A clear pane keeps dust and fingers off the turning figure drums of a panel dial, and gives the lowest drum a mark to be read against. Heights are from the pane's middle.

- Held in two facing grooves, 18.8 mm long and 1.0 wide, whose floors are 26.2 mm apart. It is slid in during assembly.
- The drums turn 0.1 mm behind the grooves' rear side and must never touch it.
- Lowest drum: its ticks stand from 7.6 to 7.2 mm below the middle, its figures under them. The next drum's figures start 6.4 below the middle.
- No figure may be covered, and the mark must read the same from slightly different eye positions.
- No load; indoors; 1,000 a year.

Acrylic is clear and cuts cleanly with a laser, and the same set-up engraves the mark. A flat pane needs no mould.

It measures 18.4 x 25.8 mm, which leaves 0.4 of play in width and 0.4 in height, so it drops in freely. At 0.8 mm thick it has 0.1 on either side in the groove. Centred, it stands 0.2 from the drums, and pushed fully back it still clears them by 0.1.

The mark is a line 0.15 mm wide and 0.3 deep. From the foot of the ticks to the next drum's figures is 1.2 mm, but a line of that length crosses no figure only while the pane is centred. The pane rests on the lower groove's floor, 0.2 below that, and there such a line would run 0.2 into the lowest drum's figures. Those figures can also rise 0.15, as the drums have that much end play on their spindle. So the line stops 0.35 short at its foot. At its head it stops 0.25 short, for the pane can rise 0.2 and the next drum settle 0.05. It runs from 7.2 to 6.6 below the middle, 0.6 mm in all, and clears the figures wherever the pane and the drums stand in their play. With both at rest it reaches 0.2 into the ticks; with the pane lifted and the drums down it ends 0.2 above them, and still points at them. It is cut in the inner face, close to the drum, where a change of eye position shifts it least against the ticks.

The part in FreeCAD (millimetres):

```python
"""Window. Clear, with a short index line engraved in its inner face, over the ticks of the lowest drum.

y is the height from the pane's middle; z runs from the outer face toward the drums.
"""

import FreeCAD as App
import Part
from FreeCAD import Vector

COUNTER_Z = 69
CASE_H = 24
THRUST_TOP = 1.1
PANE_W = 18.4
PANE_H = 25.8
PANE_T = 0.8
INDEX_W, INDEX_DEPTH = 0.15, 0.3
FOOT_CLEAR, HEAD_CLEAR = 0.35, 0.25  # the line stops so far short of the figures: 0.2 for the pane's play, the rest for the drums'
BAND_H = 3.6
DRUM_HUB_L = 3.8
TICK_L = 0.4
DRUM_PLAY = 0.03  # a drum's share of the stack's end play: the drums, and the carriers between them, slide along their spindle
BAND_Z, BAND_TOP = (DRUM_HUB_L - BAND_H) / 2, (DRUM_HUB_L + BAND_H) / 2
STACK_Z = COUNTER_Z - CASE_H / 2 + THRUST_TOP + DRUM_PLAY / 2
CARRIER_T = 0.6
DRUM_PITCH = DRUM_HUB_L + DRUM_PLAY + CARRIER_T
INDEX_FROM, INDEX_TO = (STACK_Z + z - COUNTER_Z for z in (BAND_TOP - TICK_L + FOOT_CLEAR, DRUM_PITCH + BAND_Z - HEAD_CLEAR))

pane = Part.makeBox(PANE_W, PANE_H, PANE_T, Vector(-PANE_W / 2, -PANE_H / 2, 0))
index = Part.makeBox(INDEX_W, INDEX_TO - INDEX_FROM, INDEX_DEPTH, Vector(-INDEX_W / 2, INDEX_FROM, PANE_T - INDEX_DEPTH))
window = pane.cut(index)

result = window
Part.show(result)
```
